Field coil for a four-pole rotor, four per machine, 800 a year. Heights are from the shaft's axis along the pole. The insulated pole that it is wound on measures 297 x 89 with corners of 5.5. The underside of the pole's shoe, with its insulation, is at 102.5. The next pole stands at 90° with the same coil, and the two may not touch. Wedges are driven between neighbours, under the tips of the shoes, which reach 75 either side of the pole's middle. Bars over the end turns reach 180 from the pole's middle lengthwise. The coil must give about 4,300 ampere-turns from a 30 A supply, run hot (class H), and stay in place at 2,250 rpm.

4,300 ampere-turns at 30 A is 144 turns. Enamelled copper wire of 2.65 mm has 5.5 mm², so it runs at 5.4 A/mm². The coil is wound in layers straight onto its pole and fixed with varnish.

The room is a wedge between two poles. At height 79 the coil is thickest, 32 mm a side, and 3.5 mm remains between neighbours. Below that its flank slopes in at 45°, parallel to the next coil, down to 4 mm at height 51. Above, it leans in by 20° and leaves the space under the shoe's tips to the wedges. The section is about 1,155 mm², of which copper fills 0.69.

It weighs about 6 kg. At 2,250 rpm it pulls outward with 6 × 236² × 0.081 = 27 kN, so its flat top lies against the shoe, and its ends under the bars.

The model, in OpenSCAD:

```openscad
// Pole coil. 144 turns at 30 A; it narrows toward the shaft to clear its neighbours, and toward the shoe to leave its tips to the braces.

$fn = 96;

STACK = 280;
POLE_W = 88;
SHOE_UNDER = 103;
COIL_BUILD = 32;
FORMER_T = 6;
WRAP_T = 0.5;
COIL_KNEE = 79;
COIL_LEAN = 20;
DAMPER_T = 2;

// Size and corner radius of an outline that stands so far off a pole and its formers.
function round_pole(build) = [
    [STACK + 2 * (DAMPER_T + FORMER_T + build), POLE_W + 2 * build],
    FORMER_T - 1 + build
];

eye = round_pole(WRAP_T);
outline = round_pole(WRAP_T + COIL_BUILD);

// Hull of the children, set at the corner centres of a rounded outline.
module round_corners(outline) {
    size = outline[0];
    radius = outline[1];
    hull()
        for (x = [-1, 1], y = [-1, 1])
            translate([x * (size[0] / 2 - radius), y * (size[1] / 2 - radius), 0])
                children();
}

module coil() {
    outside = outline[1];
    shoe_h = SHOE_UNDER - WRAP_T - COIL_KNEE;
    shaft_h = COIL_BUILD - 4;

    difference() {
        round_corners(outline) {
            // toward the shoe
            translate([0, 0, COIL_KNEE])
                cylinder(h = shoe_h, r1 = outside, r2 = outside - shoe_h * tan(COIL_LEAN));
            // toward the shaft, at 45 degrees
            translate([0, 0, COIL_KNEE - shaft_h])
                cylinder(h = shaft_h, r1 = outside - shaft_h, r2 = outside);
        }
        round_corners(eye)
            cylinder(h = SHOE_UNDER, r = eye[1]);
    }
}

coil();
```
